This is the last wheel in the drive of a walking toy, and also its overload protection. It turns the crank at 71 rpm, but must let go at about 75 N mm when a child holds the legs, then pick up again by itself.

Distances are along the crank axis from the toy's middle plane. The driving pinion is acetal: 10 teeth, module 0.5, 20°, profile shift +0.35, from -2.8 to +1.4, with its axis 12.55 away. The reduction is 4:1. The crank shaft is a 3 mm hexagon. A disc 13 across turns with the shaft and can't move outward; its face lies at +1.0 and will be recessed to match whatever you put on yours. From the other side a coil spring, 5.4 across, presses your back face at -2.0 with 6.5 N, plus 1.8 N for each mm you push it back. Everything is greased. 100,000 a year.

The wheel has to drive and to slip, so it runs free on the shaft and drives only through its face. A round 3.61 bore clears the hexagon's 3.46 corners.

Four ramps stand 0.7 proud of the face, between radii of about 3.2 and 6, with flanks at 54°. Riding out, they raise the spring's force to about 7.7 N. The loaded wheel also drags on the pinion's teeth and on the shaft as it slides back: at a slip torque T, each presses on it with up to T / 9.4 (the base radius). With friction of 0.1 (6°) it lets go at up to (7.7 + 1.6) × 4.6 × tan 60° = 74 N mm, but with 0.2 (11°) at up to (7.7 + 5.6) × 4.6 × tan 65° = 131 N mm, which is far too late. Friction varies, so this needs a test before the mould is cut. If it slips too late, flanks at 45° bring it down to about 75 N mm even with 0.2.

The wheel is 3 wide. Pushed back 0.7 it reaches -2.7, still inside the pinion's width, so the teeth never part.

It has 40 teeth with a shift of -0.35 to suit the pinion. They are slightly long, 20.8 over the tips, and stay in mesh when bearing play opens the centres. I mould it in nylon, which runs well against acetal, and gate it on the back, clear of the ramps.

The part in FreeCAD (millimetres):

```python
"""Output gear. It runs free on the shaft, and the spring presses it against the clutch disc."""

import math
import FreeCAD as App
import Part
from FreeCAD import Vector

MODULE = 0.5
SHIFT = 0.35
WHEELS = (30, 40, 40)
SHAFT_AF = 3
CLUTCH_X = (-2, 1, 3.2)  # the output wheel's back, the clutch's face and its back
BORE_PLAY = 0.15  # of the gears; all that turns or slides is greased


def toothed(teeth, shift, addendum, x0, x1, phase):
    """An involute spur gear about x, with a tooth at the angle phase from +y."""
    pressure, pitch = math.radians(20), MODULE * teeth / 2
    base, root, tip = pitch * math.cos(pressure), pitch + MODULE * (shift - 1.25), pitch + MODULE * (shift + addendum)

    def involute(r):
        a = math.acos(min(base / r, 1))
        return math.tan(a) - a

    def half(r):
        return (math.pi / 2 + 2 * shift * math.tan(pressure) - 0.06) / teeth + involute(pitch) - involute(r)

    start = max(base, root)
    edges, points = [], []
    for k in range(teeth):
        middle = math.radians(phase) + 2 * math.pi * k / teeth
        flanks = []
        for way in (-1, 1):
            flank = []
            for r in (root, start, (start + tip) / 2, tip):
                angle = middle + way * half(r)
                flank.append(Vector(x0, r * math.cos(angle), r * math.sin(angle)))
            flanks.append(flank)
        points.append(flanks)
    for (up, down), (following, _) in zip(points, points[1:] + points[:1]):
        if base > root:
            edges.append(Part.LineSegment(up[0], up[1]).toShape())
        edges.append(Part.Arc(up[1], up[2], up[3]).toShape())
        edges.append(Part.LineSegment(up[3], down[3]).toShape())
        edges.append(Part.Arc(down[3], down[2], down[1]).toShape())
        if base > root:
            edges.append(Part.LineSegment(down[1], down[0]).toShape())
        edges.append(Part.LineSegment(down[0], following[0]).toShape())
    return Part.Face(Part.Wire(edges)).extrude(Vector(x1 - x0, 0, 0))


def wheel(teeth, x0, x1):
    """Its teeth are long, so that they stay in mesh when the play of the bearings opens."""
    return toothed(teeth, -SHIFT, 1.15, x0, x1, 90 + 180 / teeth)


def clutch_teeth():
    """Four ramps, which ride over each other when a leg is held."""
    x = CLUTCH_X[1]
    corners = [(x - 0.2, -1), (x + 0.7, -0.35), (x + 0.7, 0.35), (x - 0.2, 1)]
    outline = Part.makePolygon([Vector(u, v, 3.2) for u, v in corners + corners[:1]])
    tooth = Part.Face(outline).extrude(Vector(0, 0, 6 - 3.2))
    return [tooth.rotated(Vector(0, 0, 0), Vector(1, 0, 0), 90 * k) for k in range(4)]


gear = wheel(WHEELS[2], *CLUTCH_X[:2])
gear = gear.multiFuse(clutch_teeth())
bore = Part.makeCylinder((SHAFT_AF * 2 / math.sqrt(3) + BORE_PLAY) / 2, 6, Vector(-3, 0, 0), Vector(1, 0, 0))
gear = gear.cut(bore).removeSplitter()

result = gear
Part.show(result)
```
